This wall closes the lower rear of a cone filling machine, where a 180 W motor gives off heat. Measured from the wall's centre and seen from outside, the opening is 920 mm wide and 475 mm high, between 40 mm profiles. The motor lies behind it at x 82 to 308, y 108 to 227. M6 slot nuts sit in the rails at x ±300, y ±257.5. A compressed-air unit of 0.65 kg hangs outside on two M5 screws at x -347 and -313, y 120. Its hose and lead pass through a snap-in bush at x -410, y 120, which needs a 32 mm hole in 1.5 mm sheet. The machine stands indoors in plant dust; 40 walls are needed a year.

The wall carries little, so a flat sheet is enough. I use 1.5 mm DC01, the thickness that the bush needs, laser-cut and painted. At 940 by 543 mm it laps 10 mm over each post and 34 mm over each rail, which closes the opening without a folded edge.

Four 6.6 mm holes match the rail nuts. Two 5.5 mm holes take the air unit's screws, and the bush hole lies 80 mm from that unit's centre, so the hose stays short. Warm air leaves through twelve slots, each 90 by 6 mm, about 64 cm² in all. They sit on the other half of the wall, away from the air unit, at y 132 to 228, just under the upper rail's edge at y 237.5. A group 120 mm lower would end at y 108, where the motor only begins, and its warm air would gather above the slots. The outer corners have a 4 mm radius.

CAD program (OpenSCAD, mm):

```openscad
// Rear wall.

$fn = 96;

CLEAR_5 = 5.5;
CLEAR_6 = 6.6;
HALF = 500;  // half the width of the machine's frame
PROFILE = 40;
OPENING = HALF - PROFILE;
BASE_Z = 105;
LOW_RAIL_Z = BASE_Z + PROFILE / 2;
DECK_RAIL_Z = 640;
SHEET = 1.5;
WALL_SCREWS = [for (x = [-300, 300], y = [-1, 1] * (DECK_RAIL_Z - LOW_RAIL_Z) / 2) [x, y]];  // rear wall
AIR_SET_AT = [-330, 120];
AIR_SET_HOLES = [-17, 17];
AIR_HOLE_AT = [-410, 120];

module rounded_rectangle(size, radius) {
    offset(r = radius)
        square([size.x - 2 * radius, size.y - 2 * radius], center = true);
}

module drill(points, d) {
    for (p = points)
        translate(p)
            circle(d = d);
}

module slot(length, width) {
    hull()
        for (x = [-1, 1] * (length - width) / 2)
            translate([x, 0])
                circle(d = width);
}

linear_extrude(height = SHEET)
    difference() {
        rounded_rectangle([2 * (OPENING + 10), DECK_RAIL_Z - LOW_RAIL_Z + 2 * 14], 4);
        drill(WALL_SCREWS, CLEAR_6);
        drill([for (x = AIR_SET_HOLES) AIR_SET_AT + [x, 0]], CLEAR_5);
        drill([AIR_HOLE_AT], 32);

        // beside the motor, just under the upper rail
        translate([180, 180])
            for (column = [0:1], row = [0:5])
                translate([(column - 0.5) * 110, (row - 2.5) * 18])
                    slot(90, 6);
    }
```
